Inside a small toy quadcopter, a soft pouch cell lies under the flight board with a gap of 1.95 mm between them. Something has to fill that gap and keep the 6.5 g cell from rattling or jumping in 1 m drops, without pressing hard on the pouch. The cell is 17 mm wide and 25 mm long. Measured from the aircraft's upright centre line, on which the filler is to sit, soldered wire ends stick out of the board's underside at x = ±7.2 mm, from y = 8 to 9.8 mm and the same on the negative side; keep clear of them. It is fitted by hand to the board before the cell goes in, and must stay there when the cell is changed. Quantity: 100,000 a year.

Self-adhesive EVA foam does the job in one piece: it sticks to the board, stays there at a cell change and needs no fastener. Strip stock is cut on a steel-rule die.

The pad is 3 mm thick when free. Closing the body squeezes it to 1.95 mm, or by 35%, which keeps it pressing on the cell while taking up small differences in cell thickness. A pad of 2 mm would hardly touch.

At 10 by 10 mm it spreads the push over the middle of the pouch and ends 2.2 mm short of the line of soldered wires at the sides. The 1 mm corner radii leave no sharp tips to lift. Being square, it can go on any way round.

The model, in CadQuery:

```python
"""Foam pad."""

import cadquery as cq

FOAM_W, FOAM_T, FOAM_CORNER = 10, 3, 1  # drawn free; the cell squeezes it by a third when the belly is screwed on

result = (
    cq.Workplane("XY")
    .rect(FOAM_W, FOAM_W)
    .extrude(FOAM_T)
    .edges("|Z")
    .fillet(FOAM_CORNER)
)
```
